This housing joins a robot's forearm to its tilting hand. Datum: where the axes cross; x towards the tool, y along the tilt axis.

Forearm flange at x=−150: 132 across, six M8 on a 116 circle, in threes 17° apart on the two y sides; 6 mm dowel at z=48. A centring sleeve and a bearing, both 62 mm outside, follow up to x=−79, then a 57 mm bevel gear, which must pass out when the wrist is removed.

Tilt reducer at y=−48: flange 136, pilot 105 × 3, eight M6 on 122. Opposite, a 40 mm bearing cartridge is pressed in from y=36 to 45 and clamped by an inside nut seated at y=34.5, 46 across flats.

The hand tilts ±125°. From y=−27 up it keeps outside a 61 mm radius and y=48, from y=−48 to −27 outside a 99 mm radius, and at its limits it reaches x=−115, z=±42.

Peak moment 612 N m. Grease inside, coolant outside. 1,500 yearly.

Room is tighter than strength here. The hub round the tilt axis is 117 mm across, 2.5 mm inside the hand's sweep, and its face stands 3 mm short of y=48. The reducer's 136 mm flange is wider than that sweep, but ends at y=−29, 2 mm short of it. The neck is flattened to 76 mm high at x=−80, so the hand can tilt fully.

That neck still has 7 mm of metal over the 62 mm bore. Its section modulus is about 47 cm³, so 612 N m gives 13 MPa. Aluminium A356 is strong enough and light at the end of the arm. Sand casting round one core forms the crossing rooms.

Three sides are milled: the neck, the reducer seat and the cartridge's face. The 62 mm bore ends in a shoulder for the bearing. Beyond it the bore is 58 mm, so the 57 mm gear slides out with the forearm. A 47 mm flat inside seats the nut. Two threaded ports fill and drain the grease.

CAD program (CadQuery, mm):

```python
"""Wrist body."""

import math
import cadquery as cq

DRAFT, STOCK = 1.5, 3
SLOPE = math.tan(math.radians(DRAFT))
DRILL_POINT = 140
POINT_SLOPE = math.tan(math.radians(DRILL_POINT / 2))
LEAD = 0.6
PLUG_SIZE, PLUG_LENGTH = 10, 8  # DIN 906 grease plug
NOTCH_WIDE, NOTCH_DEEP, NOTCH_LONG = 6, 4, 5  # a blade gauge drops into the two notches across a joint when it stands at zero

J5_FLANGE, J5_PILOT, J5_BOLT_CIRCLE = 136, 105, 122
BEARING_OUTSIDE = 62  # 6206
BEVEL_OUTSIDE = 57
BEVEL_BACK = 78.5  # from the cone's apex to the face that lies on the shim
SHIM = 0.5  # picked in steps of 0.05 to set each mesh
WRIST_JOINT, WRIST_FLANGE_RADIUS, WRIST_FLANGE_THICK = -150, 66, 14  # from the wrist centre
NECK_ROWS = [(-140, 47, 47, 46), (-112, 45, 38.5, 30), (-80, 43, 38, 26), (-30, 42, 38, 22)]  # x, half width, half height, corner radius
WRIST_DOWEL = (0, 48)
HUB_RADIUS, HUB_FACE, J5_SEAT = 58.5, 45, -48
CARTRIDGE_START, CARTRIDGE_SEAT = 36, 40  # along the J5 axis; it is pressed in between its two bearings
NUT_FLATS, NUT_SEAT = 46, 34.5  # clamps the cartridge in the wrist body, where it also carries the hand's support bearing


def polar(radius, angle):
    return radius * math.cos(math.radians(angle)), radius * math.sin(math.radians(angle))


WRIST_BOLTS = [polar(58, side + angle) for side in (0, 180) for angle in (-17, 0, 17)]


def neck_section(x, wide, high, radius):
    """A section of straight sides and round corners."""
    bend = math.atan2(high, 1.5)
    leg = radius * math.tan(bend / 2)
    flat = wide - 1.5 - leg
    a, b = wide - 1.5 + leg * math.cos(bend), high - leg * math.sin(bend)
    return (
        cq.Workplane("YZ", origin=(x, 0, 0))
        .moveTo(-wide, 0)
        .lineTo(-a, -b)
        .tangentArcPoint((-flat, -high), relative=False)
        .lineTo(flat, -high)
        .tangentArcPoint((a, -b), relative=False)
        .lineTo(wide, 0)
        .lineTo(a, b)
        .tangentArcPoint((flat, high), relative=False)
        .lineTo(-flat, high)
        .tangentArcPoint((-a, b), relative=False)
        .close()
        .val()
    )


def turned(axis, profile):
    """A profile of (radius, station) turned about the X or Y axis."""
    plane = {"X": "YX", "Y": "XY"}[axis]
    return cq.Workplane(plane).polyline(profile).close().revolve(360, (0, 0, 0), (0, 1, 0))


def crowned(axis, body, high):
    """A body along X or Y whose high end has draft about z = 0."""
    reach = 150
    fall = reach * SLOPE
    ends = [(high, 0), (high - fall, reach), (high - 2 * reach, reach), (high - 2 * reach, -reach), (high - fall, -reach)]
    plane = {"X": "XZ", "Y": "YZ"}[axis]
    return body.intersect(cq.Workplane(plane).polyline(ends).close().extrude(reach, both=True))


def wrist_body_casting():
    neck = cq.Workplane(obj=cq.Solid.makeLoft([neck_section(*row) for row in NECK_ROWS]))

    wrist = cq.Workplane("YZ", origin=(WRIST_JOINT, 0, 0))
    wrist_flange = wrist.circle(WRIST_FLANGE_RADIUS).extrude(WRIST_FLANGE_THICK)
    wrist_collar = cq.Workplane("YZ", origin=(WRIST_JOINT, 0, 0)).circle(50).extrude(WRIST_FLANGE_THICK + 5)
    wrist_collar = crowned("X", wrist_collar, WRIST_JOINT + WRIST_FLANGE_THICK + 4)

    j5_flange = cq.Workplane("ZX", origin=(0, J5_SEAT, 0)).circle(J5_FLANGE / 2).extrude(20)
    j5_flange = crowned("Y", j5_flange, J5_SEAT + 19)

    hub = (
        cq.Workplane("ZX", origin=(0, J5_SEAT + 5, 0))
        .circle(HUB_RADIUS)
        .extrude(HUB_FACE - 0.5 - (J5_SEAT + 5))
        .faces(">Y")
        .edges()
        .fillet(14)
    )
    hub = crowned("Y", hub, HUB_FACE - 1)
    hub_boss = cq.Workplane("ZX", origin=(0, HUB_FACE - 5, 0)).circle(26).extrude(5)

    outside = neck.union(wrist_flange.union(wrist_collar)).union(j5_flange).union(hub).union(hub_boss)

    room = (
        turned("Y", [(0, J5_SEAT - 60), (49, J5_SEAT - 60), (48, CARTRIDGE_START), (0, CARTRIDGE_START)])
        .faces(">Y")
        .edges()
        .fillet(12)
    )
    room = room.union(cq.Workplane("YZ", origin=(WRIST_JOINT - 50, 0, 0)).circle(26.5).extrude(-30 - (WRIST_JOINT - 50)))
    root, tip = CARTRIDGE_START + 1, NUT_SEAT - STOCK
    root_radius = NUT_FLATS / 2 + (root - tip) * math.tan(math.radians(10))
    room = room.cut(turned("Y", [(0, tip), (NUT_FLATS / 2, tip), (root_radius, root), (0, root)]))
    return outside.cut(room)


def make_wrist_body():
    body = wrist_body_casting()

    # grease port and outlet
    thread = PLUG_LENGTH + 4
    body = body.cut(cq.Workplane("YZ", origin=(HUB_RADIUS - thread, 0, 0)).circle(PLUG_SIZE / 2).extrude(thread + 1))
    body = body.cut(cq.Workplane("XY", origin=(0, 0, -HUB_RADIUS - 1)).circle(PLUG_SIZE / 2).extrude(thread + 1))

    # J5 seat, nut seat and cartridge seat
    pilot, nut, seat = J5_PILOT / 2, NUT_FLATS / 2 + 2, CARTRIDGE_SEAT / 2
    body = body.cut(turned("Y", [
        (0, J5_SEAT - 1), (pilot + LEAD, J5_SEAT - 1), (pilot + LEAD, J5_SEAT), (pilot, J5_SEAT + LEAD), (pilot, 27),
        (nut, 27), (nut, NUT_SEAT),
        (seat + LEAD, NUT_SEAT), (seat, NUT_SEAT + LEAD), (seat, HUB_FACE + 4), (0, HUB_FACE + 4),
    ]))

    # M6 threads for the J5 reducer
    thread = turned("Y", [
        (0, J5_SEAT - 1), (3, J5_SEAT - 1), (3, J5_SEAT + 11), (2.5, J5_SEAT + 11), (2.5, J5_SEAT + 13),
        (0, J5_SEAT + 13 + 2.5 / POINT_SLOPE),
    ]).translate((J5_BOLT_CIRCLE / 2, 0, 0))
    for k in range(8):
        body = body.cut(thread.rotate((0, 0, 0), (0, 1, 0), 22.5 + 45 * k))

    # zero notch of J5
    outer, inner = J5_FLANGE / 2 + NOTCH_WIDE, J5_FLANGE / 2 - NOTCH_DEEP + NOTCH_WIDE / 2
    body = body.cut(
        cq.Workplane("XZ", origin=(0, J5_SEAT, 0))
        .center(0, -(outer + inner) / 2)
        .slot2D(outer - inner + NOTCH_WIDE, NOTCH_WIDE, 90)
        .extrude(NOTCH_LONG, both=True)
    )

    # neck
    shoulder = -BEVEL_BACK - SHIM
    bearing = BEARING_OUTSIDE / 2
    gear = (BEVEL_OUTSIDE + 1) / 2  # the bevel gear passes, so that the wrist comes off by its six bolts
    body = body.cut(turned("X", [
        (0, WRIST_JOINT - 1), (bearing + LEAD, WRIST_JOINT - 1), (bearing + LEAD, WRIST_JOINT), (bearing, WRIST_JOINT + LEAD),
        (bearing, shoulder), (gear, shoulder), (gear, -40), (0, -40),
    ]))
    body = body.cut(
        cq.Workplane("YZ", origin=(WRIST_JOINT, 0, 0)).pushPoints(WRIST_BOLTS).circle(4.5).extrude(WRIST_FLANGE_THICK + 4)
    )
    dowel = turned("X", [(0, WRIST_JOINT - 1), (3, WRIST_JOINT - 1), (3, WRIST_JOINT + 9), (0, WRIST_JOINT + 9 + 3 / POINT_SLOPE)])
    return body.cut(dowel.translate((0, *WRIST_DOWEL)))


result = make_wrist_body()
```
